In a robot's wrist a slim gear shaft runs in two ball bearings, 12 x 24 x 6. A screw in the shaft's end clamps both inner rings in one stack, and this part keeps them apart.

- The rings' facing sides are 43 mm apart.
- Between them the shaft is relieved to Ø11.9.
- The inner rings are about 15.8 mm across at their sides; the part must not touch the balls or the outer rings.
- The housing bore round it is Ø18 and stands still. Fresh grease has to pass along this bore from one bearing to the other.
- Clamping force up to 2 kN; about 420 rpm.
- The rings must not be tilted.
- 1,000 a year.

A plain sleeve does the job. Its length is given, so what remains is the wall. With 15 mm outside it stays within the inner rings' sides and leaves a 1.5 mm gap to the housing, enough for the grease. The bore is 12.1 mm and slips over the relieved shaft with 0.1 mm to spare all round, so the rings alone decide where it sits.

That leaves a wall of 1.45 mm and, inside the chamfers, an end face of 45 mm². At 2 kN the pressure is 45 MPa, which C45 carries without being hardened. Aluminium would also bear it but would shorten three times as much under the screw.

It is turned from tube, so little is cut away. Both ends are faced parallel, because any error there tilts a ring, and every edge has a 0.2 mm chamfer so that no burr gets between the faces.

CAD program (FreeCAD, mm):

```python
"""Bearing spacer."""

import FreeCAD as App
import Part
from FreeCAD import Vector

B6901 = (12, 24, 6)
COLLAR = 15
MITRE_BACK = 23
TUBE_BEARINGS = (MITRE_BACK, 72)
PINION_WAIST = (B6901[0] - 0.1, MITRE_BACK + B6901[2], TUBE_BEARINGS[1])  # the far bearing slides over it to its own journal

base = Vector(0, 0, PINION_WAIST[1])
length = PINION_WAIST[2] - PINION_WAIST[1]
spacer = Part.makeCylinder(COLLAR / 2, length, base).cut(
    Part.makeCylinder((B6901[0] + 0.1) / 2, length, base)
)
rims = [e for e in spacer.Edges if isinstance(e.Curve, Part.Circle)]

result = spacer.makeChamfer(0.2, rims)
Part.show(result)
```
